A subsea pipe saw has two horizontal 12 mm aluminium plates whose facing surfaces are 353 mm apart. Design the upright post that ties them together and guides a sliding clamp carrier. Each plate has a recess for it, 40.1 mm across and 4 mm deep, with a 17.5 mm hole on the same axis. Measured up from the lower plate's inner face, two 12 mm carrier plates with 40.4 mm wide slots pass the post at mid-heights of 234.5 and 330.5 mm, and clamping collars of 40 mm bore grip it just below and above them. Clamping presses the carrier sideways on the post with 15.4 kN, shared by both plates. The carrier is shifted by hand between dives, in salt water and grit. We need 40 posts a year.

The slots and collars fix the diameter at 40 mm, so the first question is whether aluminium will do. Taken as a beam on two supports, the post has 0.2 x 15.4 kN at its foot and 721 N m at the lower carrier plate. Over 6,283 mm³ that is 115 MPa, less than half the yield of 6061-T6. It weighs 1.2 kg, against about 3.5 kg in stainless.

It is turned from round bar, 361 mm long, so that 4 mm enters each recess. The recesses take the side load, and the end screws only clamp. Each end has an M16 thread 35 mm deep, since aluminium threads need the length, and a 0.5 mm chamfer to enter the recess. Hard anodising resists the slots' rubbing and the grit. Both ends are alike, so it can't be fitted upside down.

The part in build123d (millimetres):

```python
"""Guide post. z = 0 is its lower end, 4 mm below the lower plate's inner face."""

from build123d import *

POST_L = 353
PITCH = {5: 0.8, 6: 1, 8: 1.25, 10: 1.5, 12: 1.75, 16: 2, 20: 2.5, 25: 1.5}
RING_GROOVE = {20: (19, 1.3), 25: (23.9, 1.3), 32: (30.3, 1.6)}  # DIN 471, by the shaft
RECESS = 4
POST_THREAD = {10: 25, 12: 26, 16: 35}
GUIDE_POST_D = 40
DOWN = (Align.CENTER, Align.CENTER, Align.MAX)


def section(points):
    """Half the section of a round piece: (radius, z), or (radius, z, chamfer)."""
    corners = []
    for k, point in enumerate(points):
        here = Vector(point[:2])
        near = [Vector(points[(k + step) % len(points)][:2]) for step in (-1, 1)]
        corners += [here + (n - here).normalized() * point[2] for n in near] if point[2:] else [here]
    with BuildSketch(Plane.XZ) as sketch:
        with BuildLine():
            Polyline(*corners, close=True)
        make_face()
    return sketch.sketch


def drilled(d, depth, places):
    with Locations(*places):
        Cylinder(d / 2, depth, align=DOWN, mode=Mode.SUBTRACT)


def tap_drill(size):
    return round(size - PITCH[size] - 0.01, 1)


def tapped(size, depth, places):
    """Blind threads; the drill goes three pitches deeper."""
    drilled(size, depth, places)
    drilled(tap_drill(size), depth + 3 * PITCH[size], places)


def ring_grooves(d, starts):
    """The section's corners at grooves for DIN 471 rings, upward."""
    floor, width = RING_GROOVE[round(d)] if starts else (d, 0)
    return [p for z in starts for p in ((d / 2, z), (floor / 2, z), (floor / 2, z + width), (d / 2, z + width))]


def post(d, length, size, depth, grooves=()):
    """A round bar, tapped at both ends."""
    with BuildPart() as part:
        revolve(section([(0, 0), (d / 2, 0, 0.5), *ring_grooves(d, grooves), (d / 2, length, 0.5), (0, length)]), Axis.Z)
        tapped(size, depth, [Pos(0, 0, length), Rot(180, 0, 0)])
    return part.part


d = GUIDE_POST_D
gap = POST_L
size = 16
grooves = ()

result = post(d, gap + 2 * RECESS, size, POST_THREAD[size], grooves)
```
